The start and stop buttons of a vibrating screen are on a small sloping desk beside it. Design the upright between the desk and the column below. Datum: top of the column's cap, on the upright's axis.

- The cap is a level steel plate, 48 mm square. A 9 mm hole in its middle lets the air out of the upright while it is welded.
- The desk is a 3 mm steel plate, 122 x 160 mm, tilted 35 degrees toward the operator. Its underside crosses the axis at a height of 230 mm.
- Desk and switchgear weigh up to 2 kg. A hand may push with 50 N.
- The machine runs at 24 Hz. The upright's own sway must lie well above that.
- Two 9 mm cords are tied along its front.
- Indoors, splashed.
- 60 a year.

Stiffness decides here, not strength, and a closed tube gives most of it for its weight. I take square steel tube, 30 x 30 x 2 mm: its flat front suits the cords, and it stands inside the 48 mm cap with 9 mm all round for a weld.

Over 230 mm its stiffness is 3 x 210,000 x 27,200 / 230³ = 1,410 N/mm. With 2 kg on top it sways at about 130 Hz, over five times the machine's speed, if the column below stands firm. A 50 N push bends it with 11.5 N m, which is 6 N/mm².

The saw does all the shaping. The lower end is cut square for the cap and the upper one at 35 degrees, so the desk lies flat on the whole section and needs no bracket.

CAD program (OpenSCAD, mm):

```openscad
// Post.

$fn = 96;

SHEET = 3;
PLATE = 6;
POST = 30;
POST_WALL = 2;
POST_Y = 348;
COLUMN_TOP = 480;
DESK_Y = 336;
DESK_Z = 711;
DESK_TILT = 35;

POST_HEIGHT = DESK_Z - COLUMN_TOP - PLATE + (POST_Y - DESK_Y) * tan(DESK_TILT) - SHEET / cos(DESK_TILT);

module rounded_square(size, r) {
    offset(r = r)
        square(size - 2 * r, center = true);
}

module post_section(size) {
    difference() {
        rounded_square(size, 2 * POST_WALL);
        rounded_square(size - 2 * POST_WALL, POST_WALL);
    }
}

module post() {
    difference() {
        linear_extrude(height = POST_HEIGHT + POST)
            post_section(POST);
        translate([0, 0, POST_HEIGHT])
            rotate([DESK_TILT, 0, 0])
                translate([-POST, -2 * POST, 0])
                    cube([2 * POST, 4 * POST, 2 * POST]);
    }
}

post();
```
